A 415 V circuit breaker is screwed flat onto a metal backplate, and live screw heads lie in wells in its back. This cover insulates them from the plate. x and y start at the breaker's centre, y toward the line end; heights start at the backplate.
- M4 heads at x 0 and ±35: at y 46.5 they come down to height 2.3 mm, at y -58 to 15.8 mm. Their wells are 8.8 mm wide.
- Seven M3 heads, down to 2.6 mm: (0 and ±35, -40), (±11, -19.5), (±11, 22.7).
- The base is recessed to suit the cover. It has 2.4 mm pilot holes at (-17.5, -42) and (17.5, 42), and its sides step in by 1.5 mm up to height 5.2, from y -52 to 58.
- Panel screws at (±17.5, ±63) stay free, and nothing may hold the breaker off the plate.
- 690 V insulation, pollution degree 3, -25 to 70 °C.
- Yearly need: 100,000.

The cover is a flat insulating sheet with a few details, injection moulded in flame-retardant polycarbonate. It is 1.5 mm thick, which leaves 0.8 mm to the lowest screw heads.

The main area, 92 x 116 mm, ends short of the panel screws. Three tabs, 16 mm wide, reach 6 mm further, over the load-end screws. These tabs can be small, because the heads there lie more than 14 mm up their wells.

The line-end M4 heads come within 2.3 mm of the plate. There the cover runs out to the full 105 mm and turns up the sides in lips that end 5 mm above the plate. Compared with a flat edge, that adds 3.5 mm up and 3.5 mm down to the way from an outer screw to the metal.

Two countersunk screws hold it, flush with the back. Their countersinks are 1.5 mm deep, as much as the sheet, so a boss 0.9 mm high behind each gives the head something to pull on.

The model, in OpenSCAD:

```openscad
// Rear cover.

$fn = 96;

WIDTH = 105;
PITCH = 35;
DRAFT = 0.5;
POLES = [-PITCH, 0, PITCH];
BACK_T = 1.5;
BACK_LIP_Y = [-2, 58];
BACK_LIP_H = 5;
BACK_LIP_T = 1.3;
BACK_BOSS_H = 0.9;
BACK_SCREWS = [[-PITCH / 2, -42], [PITCH / 2, 42]];
SCREW_R = 1.65;
SCREW_HEAD_R = 3.15;
LOAD_SCREW_Y = -58;
eps = 0.01;

// Drafted pads, one at each x, between two ys.
module blocks(xs, width, ys, z0, z1) {
    length = ys[1] - ys[0];
    inset = (z1 - z0) * tan(DRAFT);
    for (x = xs)
        translate([x, (ys[0] + ys[1]) / 2, z0])
            linear_extrude(z1 - z0, scale = [1 - 2 * inset / width, 1 - 2 * inset / length])
                square([width, length], center = true);
}

// Drafted bosses.
module posts(places, d, z0, z1) {
    height = z1 - z0;
    for (p = places)
        translate([p[0], p[1], z0])
            cylinder(h = height, r1 = d / 2, r2 = d / 2 - height * tan(DRAFT));
}

// A screw hole up from z = 0, with a 90 degree countersink at the bottom.
module countersunk_hole(r, head_r, height) {
    translate([0, 0, -eps]) {
        cylinder(h = height + 2 * eps, r = r);
        cylinder(h = head_r - r + eps, r1 = head_r + eps, r2 = r);
    }
}

module back_plan() {
    square([92, 2 * BACK_LIP_Y[1]], center = true);
    for (x = POLES)
        translate([x, LOAD_SCREW_Y])
            square([16, 12], center = true);
    translate([-WIDTH / 2, BACK_LIP_Y[0]])
        square([WIDTH, BACK_LIP_Y[1] - BACK_LIP_Y[0]]);
}

module cover() {
    difference() {
        union() {
            linear_extrude(BACK_T) back_plan();
            blocks([(BACK_LIP_T - WIDTH) / 2, (WIDTH - BACK_LIP_T) / 2], BACK_LIP_T,
                   BACK_LIP_Y, BACK_T, BACK_LIP_H);
            posts(BACK_SCREWS, 8, BACK_T, BACK_T + BACK_BOSS_H);
        }
        for (p = BACK_SCREWS)
            translate(p)
                countersunk_hole(SCREW_R, SCREW_HEAD_R, BACK_T + BACK_BOSS_H);
    }
}

cover();
```
